Exhaust gas at 630 °C passes six struts that carry a turbine's rear bearing. Design the sleeve that keeps the gas off one strut; we need 72 a year. Take radii from the shaft and lengths from the strut's middle.

The strut is lens-shaped in section. Its milled flanks are 166 mm apart, and its nose and tail lie 290 and 291 mm from the middle. It stands between a hub at radius 1,010 and a casing at radius 2,060. The sleeve joins two hot walls, one from radius 1,050 to 1,065 and the other from 1,900 to 1,910. It must keep both central while they grow along the strut. Cooling air has to flow down inside it. The gas, at about 300 m/s, can push sideways with 9 kN.

The sleeve has straight flanks and round ends, 597 x 178.6 mm outside. Inside it is 166.6 mm wide, so it slides on the strut's milled flanks with 0.3 mm a side when cold and passes the gas's push to them. At 500 K above the strut it widens by 1.4 mm, which opens the play to 1 mm a side; the hot walls stay central to about that much. Away from the flats the lens falls back from the sleeve, which leaves the channel for the cooling air.

It runs from radius 1,040 to 1,940 and so passes through both hot walls, to which it is welded. At 500 K above the strut its 900 mm grow by about 8 mm. The 30 mm left to the hub and 120 mm to the casing take that up and let the air through.

The material is 6 mm stainless 310, which resists scaling well above 630 °C. A flat blank is cut, its two ends are rolled, and one seam closes it. Rolling and welding alone can miss the inside width by a millimetre, so the seam is ground flush inside and the sleeve is then sized to 166.6 mm over a mandrel. A constant section needs no casting.

The part in CadQuery (millimetres):

```python
"""Strut shield. It keeps the exhaust gas off a strut. Welded to the diffuser and the hub's shield, it slides on the strut and holds them central."""

import cadquery as cq

DIFFUSER_R = 1900
DRUM_R = 1010
STRUT_LANDS = 166
SHIELD_T, SHIELD_FOOT_R, SHIELD_TOP_R = 6, DRUM_R + 30, DIFFUSER_R + 40
SHIELD = (597, STRUT_LANDS + 2 * (0.3 + SHIELD_T))

shield = (
    cq.Workplane("XY")
    .workplane(offset=SHIELD_TOP_R)
    .slot2D(*SHIELD)
    .slot2D(*[size - 2 * SHIELD_T for size in SHIELD])
    .extrude(SHIELD_FOOT_R - SHIELD_TOP_R)
)

result = shield
```
